Inside a robot joint, a thin steel gear cup is bolted to the output. This part takes the bolts' pull inside the cup and keeps the gear's grease out of the joint's hollow centre. Heights count from the cup's boss face, towards the motor.

- The boss face is 27.2 mm across, with an 11 mm bore that is free for 1.6 mm of its depth.
- Six M3 screws come up through it on a 19 mm circle, tightened from the far side to 3 kN each. They end 6 mm above the face, and no tool reaches them from inside.
- Two 3 mm dowels end 0.2 mm below the face on a 21.5 mm circle, and must not creep out.
- The motor shaft's 6 mm nose comes down to 1.3 mm above the face, at full diameter from 2.8 mm. It turns at up to 3,600 rpm against a 6 × 12 × 2 mm lip seal.
- The room ends 8 mm above the face.
- 35 a year.

Six screws that no tool can reach from inside call for threads in the part itself, so one ring replaces six nuts. It is turned from C45 and is 5 mm thick. Each thread then carries 3,000 N / (π × 3 × 5 mm²) = 64 MPa of mean shear, which this steel bears easily.

The ring is 27.2 mm across, like the boss, so it presses almost the whole face and covers the ends of both dowels. A spigot of 10.97 mm, 1.2 mm long, centres it in the cup's bore.

The seal sits in a 12 mm pocket, 2 mm deep, in the top face. That puts it between 3 and 5 mm above the boss, where the nose has its full diameter. The 7 mm bore below clears the nose. Between the pocket and the screw threads 2 mm of steel remains.

The part in FreeCAD (millimetres):

```python
"""Clamp ring. The cup's boss face lies at z = CUP_FLOOR, not at 0, and z points towards the motor."""

import FreeCAD as App
import Part
from FreeCAD import Vector

LEAD_IN = 0.5
FIT = 0.03  # clearance of a pilot, off the shaft
NOSE_SEAL = (6, 12, 2)
CUP_FLOOR = -17.8
CUP_BOSS = 27.2
CUP_BORE = 11
CUP_PCD = 19
CLAMP_TOP = -12.8
DOWN = Vector(0, 0, -1)


def drilled(shape, d, depth, points):
    """A flat-bottomed hole under each point."""
    return shape.cut([Part.makeCylinder(d / 2, depth, p, DOWN) for p in points])


def threaded(shape, d, depth, points):
    """A thread right through a wall of that thickness."""
    return drilled(shape, d, depth, points)


def polar(d, angles, z=0):
    return [App.Rotation(Vector(0, 0, 1), a).multVec(Vector(d / 2, 0, z)) for a in angles]


def section(*corners):
    """Half of a turned section, from (diameter, z) corners; a third number chamfers that corner."""
    points = []
    for before, (d, z, *edge), after in zip(corners[-1:] + corners, corners, corners[1:] + corners):
        here = Vector(d / 2, 0, z)
        if edge:
            for n in (before, after):
                along = Vector(n[0] / 2, 0, n[1]) - here
                along.normalize()
                points.append(here + along * edge[0])
        else:
            points.append(here)
    return Part.Face(Part.makePolygon(points + points[:1]))


SIX = range(0, 360, 60)

nose, seat, width = NOSE_SEAL
profile = section((nose + 1, CUP_FLOOR - 1.2), (CUP_BORE - FIT, CUP_FLOOR - 1.2, 0.3), (CUP_BORE - FIT, CUP_FLOOR), (CUP_BOSS, CUP_FLOOR, LEAD_IN), (CUP_BOSS, CLAMP_TOP, 0.3),
                  (seat, CLAMP_TOP, 0.3), (seat, CLAMP_TOP - width), (nose + 1, CLAMP_TOP - width))
ring = profile.revolve(Vector(0, 0, 0), Vector(0, 0, 1), 360)
ring = threaded(ring, 3, CLAMP_TOP - CUP_FLOOR, polar(CUP_PCD, SIX, CLAMP_TOP))

result = ring
Part.show(result)
```
